- An air piston lifts the needle of a glue valve. This part stops it, and so sets how far the valve opens; the operator adjusts it by hand.
- Datum: top of the valve's cap, which is 14 mm thick with an M6 thread (pitch 1) through its middle.
- The piston's stem, 8 mm across, rests 26 mm below the datum and should rise 2 mm.
- A spring with a 14 mm inside surrounds the stem and this part.
- An M6 lock nut, 3 mm high, sits on the cap.
- Room above the cap: 30 mm high, 20 mm across.
- Load: air 264 N at 6 bar, less 84 N of spring, so 180 N at each opening.
- Splashes of glue and solvent.
- 60 a year.

To leave 2 mm of lift the tip must stand 24 mm below the cap's top, so the M6 shank reaches down through the cap and inside the spring, 4 mm clear of its coils. One turn changes the stroke by 1 mm, which is fine enough by hand.

The head is 12 mm across and 8 mm high, and is knurled for gloved fingers. Its underside is 10 mm above the cap. That leaves 7 mm over the lock nut, more than the 2 mm needed to close the stroke completely.

Knob and screw are turned in one piece from 303 stainless, which cuts easily and stands the solvent. The load is slight: 180 N on the 20 mm² core is 9 MPa. A 0.6 mm chamfer at the tip starts the thread and keeps a burr off the stem.

The model, in CadQuery:

```python
"""Stroke screw. Its head is knurled."""

import cadquery as cq

PISTON_LOW = -66
STROKE = 2

STEM_TOP = PISTON_LOW + 40

head = (
    cq.Workplane("XY")
    .workplane(offset=10)
    .circle(6)
    .extrude(8)
    .faces(">Z")
    .edges()
    .chamfer(1)
    .faces("<Z")
    .edges()
    .chamfer(0.5)
)

stem = (
    cq.Workplane("XY")
    .workplane(offset=STEM_TOP + STROKE)
    .circle(3)
    .extrude(10 - (STEM_TOP + STROKE))
    .faces("<Z")
    .edges()
    .chamfer(0.6)
)

result = head.union(stem)
```
